On one side of a robot's boom, a 60 mm square aluminium tube with 3 mm walls, this part forms the elbow's pivot and the point where a push link turns the boom. Positions count from the elbow axis, and outward from the tube's side face. The lower arm's 12 mm bush lies at 42 to 56 mm outward, its flange starting at 41 mm. The push link's middle runs 15 mm outward on an axis 80 mm ahead; it turns on a sleeve of 24 mm bore, which an M8 screw keeps on. A 12 mm cross bar meets the part 4 mm behind and 52 mm below the elbow. Both pivots bear up to 10 kN, along the boom and opposed. It works outdoors; 60 a year.

The part is a 10 mm plate welded to the tube's side, milled from 6061 in one piece with both pivots, so that their opposed loads meet in solid metal.

The link's journal is short and thick, 23.95 mm across. Its load acts 4.3 mm beyond the land at its foot, so it sees 10,000 x 4.3 / 1,330 = 32 MPa.

The elbow's boss must reach out to 40.5 mm. At 30 mm diameter, with an M10 thread through it for the pivot screw, it would see 10,000 x 39 / 2,618 = 149 MPa at the plate, where welding has softened the metal to little over 100 MPa. A 16 mm pad on the plate therefore braces it, long in the load's direction. At the pad's top the boss sees 88 MPa, away from the weld.

A 12 mm seat, 14 mm deep, supports the pivot screw's shoulder. An ear below takes the cross bar's countersunk M6 screw.

The part in FreeCAD (millimetres):

```python
"""Trunnion plate."""

import math
import FreeCAD as App
import Part
from FreeCAD import Vector

CLEAR = {3: 3.4, 4: 4.5, 5: 5.5, 6: 6.6, 8: 9, 10: 11}  # ISO 273 medium
LEAD = 0.5  # lead-in chamfer of seats and shaft ends
LOWER_X = 86
LOWER_T = 14
CRANK_R, CRANK_X = 80, 40
PIN_D = 12
PIVOT_D, PIVOT_L, PIVOT_PLAY, PIVOT_LAND = 24, 10, 0.05, (34, 0.7)  # a push link's journal is one with its trunnion plate: 31 MPa of bending at the peak's 9.7 kN
TRUNNION_PAD, TRUNNION_PAD_T = [(-36, 0, 16), (0, 0, 16), (40, 9, 7)], 16  # it braces the elbow's boss where the weld softens the plate
ELBOW_PLAY = 0.5  # either side of the welded boom
OUTER = 60
TIE_AT = (-4, -52)
DOWN = Vector(0, 0, -1)


def polar(r, angle, about=(0, 0)):
    return about[0] + r * math.cos(math.radians(angle)), about[1] + r * math.sin(math.radians(angle))


def wrap(circles, z=0):
    """A face like a string drawn anticlockwise round circles (x, y, radius); a negative radius is a hollow."""
    normals = [math.atan2(b[1] - a[1], b[0] - a[0]) - math.acos((a[2] - b[2]) / math.hypot(b[0] - a[0], b[1] - a[1])) for a, b in zip(circles, circles[1:] + circles[:1])]
    marks = []
    for (x, y, r), come, go in zip(circles, normals[-1:] + normals[:-1], normals):
        sweep = (go - come) % math.tau if r > 0 else -((come - go) % math.tau)
        marks.append([Vector(*polar(r, math.degrees(come + sweep * f), (x, y)), z) for f in (0, 0.5, 1)])
    edges = []
    for mark, following in zip(marks, marks[1:] + marks[:1]):
        edges.append(Part.Arc(*mark).toShape())
        edges.append(Part.LineSegment(mark[-1], following[0]).toShape())
    return Part.Face(Part.Wire(edges))


def drill(place, d, depth):
    return Part.makeCylinder(d / 2, depth, place, DOWN)


def seat(place, d, depth):
    return Part.makeCone(d / 2 + LEAD, d / 2, LEAD, place, DOWN).fuse(drill(place, d, depth))


def countersink(place, m, depth):
    """For ISO 10642."""
    head = Part.makeCone(2.24 * m / 2, CLEAR[m] / 2, (2.24 * m - CLEAR[m]) / 2, place, DOWN)
    return head.fuse(drill(place, CLEAR[m], depth))


TRUNNION_T, TRUNNION_TO = CRANK_X - OUTER / 2, LOWER_X - LOWER_T - 1 - ELBOW_PLAY - OUTER / 2
ELBOW_PIN_FROM = LOWER_X + ELBOW_PLAY - 30

plate = wrap([(-34, 0, 22), (*TIE_AT, 11), (56, -72, -48), (CRANK_R, 0, 22)]).extrude(Vector(0, 0, TRUNNION_T))
pad = wrap(TRUNNION_PAD, TRUNNION_T).extrude(Vector(0, 0, TRUNNION_PAD_T))
boss = Part.makeCylinder(30 / 2, TRUNNION_TO - TRUNNION_T, Vector(0, 0, TRUNNION_T))
pivot_at = Vector(CRANK_R, 0, TRUNNION_T)
land = Part.makeCylinder(PIVOT_LAND[0] / 2, PIVOT_LAND[1], pivot_at)
pivot = Part.makeCylinder((PIVOT_D - PIVOT_PLAY) / 2, PIVOT_L, pivot_at)
plate = plate.multiFuse([pad, boss, land, pivot]).removeSplitter()

plate = plate.cut(seat(Vector(0, 0, TRUNNION_TO), PIN_D, TRUNNION_TO - ELBOW_PIN_FROM + OUTER / 2))
plate = plate.cut(drill(Vector(0, 0, ELBOW_PIN_FROM - OUTER / 2), 10, TRUNNION_TO))
plate = plate.cut(drill(Vector(CRANK_R, 0, TRUNNION_T + PIVOT_L), 8, TRUNNION_T + PIVOT_L))
plate = plate.cut(countersink(Vector(*TIE_AT, TRUNNION_T), 6, TRUNNION_T))

result = plate.removeSplitter()
Part.show(result)
```
